- This part is the tie rod of a ball wrist in a prosthetic forearm, and the hand's leads run through it.
- Datum: the ball's centre, x toward the elbow.
- It pulls a cap toward the elbow with 450 N, through disc springs with a 10.2 mm bore and an M10 × 1 nut 5 mm high, between x = 0.4 and 8.
- A hexagon washer from x = 8 to 11 keeps the cap from turning. It has a 10.2 mm bore with two flats 8.8 mm apart, and must not turn on this part.
- The cap's bore is 10.1 mm, as far as x = 17.
- At 25° of tilt the ball's edge comes within 5 mm of the axis, between x = 17.3 and 21.9.
- An acetal seat with a 15.5 mm bore ends at x = 30, on a 3 mm bulkhead. Three M3 screws on a 23 mm circle pass the bulkhead into the seat.
- A slip ring, 12.4 mm across, starts at x = 24.5. Its 5 mm rotor reaches forward to x = 19.5.
- Some sweat gets in. Needed: 100 a year.

Everything here competes for the width on the axis: the ball's edge allows 10 mm outside, and the leads want all they can get inside. I turn the stud from stainless 303, which cuts freely, stays strong in a thin wall and stands some sweat without a coating.

The shank is 10 mm with a 6.5 mm bore. At the root of the M10 × 1 thread about 27 mm² is left: 450 / 27 = 17 MPa. Two flats, 8.6 mm apart and 12.5 mm long, reach past the washer and hold it still.

Behind x = 23, clear of the ball, the stud widens to 15.4 mm to centre the seat and to take a 12.5 mm socket for the slip ring. The 1.5 mm shoulder between shank and socket carries the pull in shear: 450 / (π × 10 × 1.5) = 10 MPa.

A 31 mm flange, 2.5 mm thick, bears on the back of the bulkhead and has three 3.2 mm holes. The bore's front end is chamfered for the leads, and the socket's mouth for the slip ring.

CAD program (OpenSCAD, mm):

```openscad
// Wrist stud.

$fn = 96;

FAR = 60;  // a cut that runs right through
CLEAR_3 = 3.2;  // clearance hole, ISO 273 fine
SEAT_X = [11, 30];
STUD_D = 10;
STUD_BORE = 6.5;
STUD_FLANGE_D = 31;
STUD_FLANGE_T = 2.5;
STUD_PCD = 23;
// round the slip ring
STUD_NECK_D = 15.4;
STUD_NECK_X = 23;
STUD_SOCKET_D = 12.5;
STUD_FLATS = 8.6;
STUD_FLATS_L = 12.5;
STUD_ANGLES = [60, 180, 300];
SLIP_X = 24.5;
BULKHEAD_T = 3;
BULKHEAD_BACK = SEAT_X[1] + BULKHEAD_T;
eps = 0.01;

// Revolves a profile of [length, radius] about X.
module turned(profile) {
    rotate([0, 90, 0])
        rotate_extrude()
            polygon([for (p = profile) [p[1], p[0]]]);
}

module wrist_stud() {
    r = STUD_D / 2;
    bore = STUD_BORE / 2;
    flange = STUD_FLANGE_D / 2;
    end = BULKHEAD_BACK + STUD_FLANGE_T;
    neck = STUD_NECK_D / 2;
    socket = STUD_SOCKET_D / 2;

    difference() {
        turned([
            // outside
            [0, r - 0.7],
            [0.7, r],
            [STUD_NECK_X, r],
            [STUD_NECK_X, neck - 0.5],
            [STUD_NECK_X + 0.5, neck],
            [BULKHEAD_BACK, neck],
            [BULKHEAD_BACK, flange],
            [end, flange],
            // socket and bore
            [end, socket + 0.4],
            [end - 0.4, socket],
            [SLIP_X, socket],
            [SLIP_X, bore],
            [0.4, bore],
            [0, bore + 0.4]
        ]);

        // flats
        for (side = [0, 1])
            mirror([0, side, 0])
                translate([-eps, STUD_FLATS / 2, -FAR])
                    cube([STUD_FLATS_L + eps, FAR, 2 * FAR]);

        // flange screws
        for (angle = STUD_ANGLES)
            rotate([angle, 0, 0])
                translate([0, STUD_PCD / 2, 0])
                    rotate([0, 90, 0])
                        cylinder(d = CLEAR_3, h = FAR);
    }
}

wrist_stud();
```
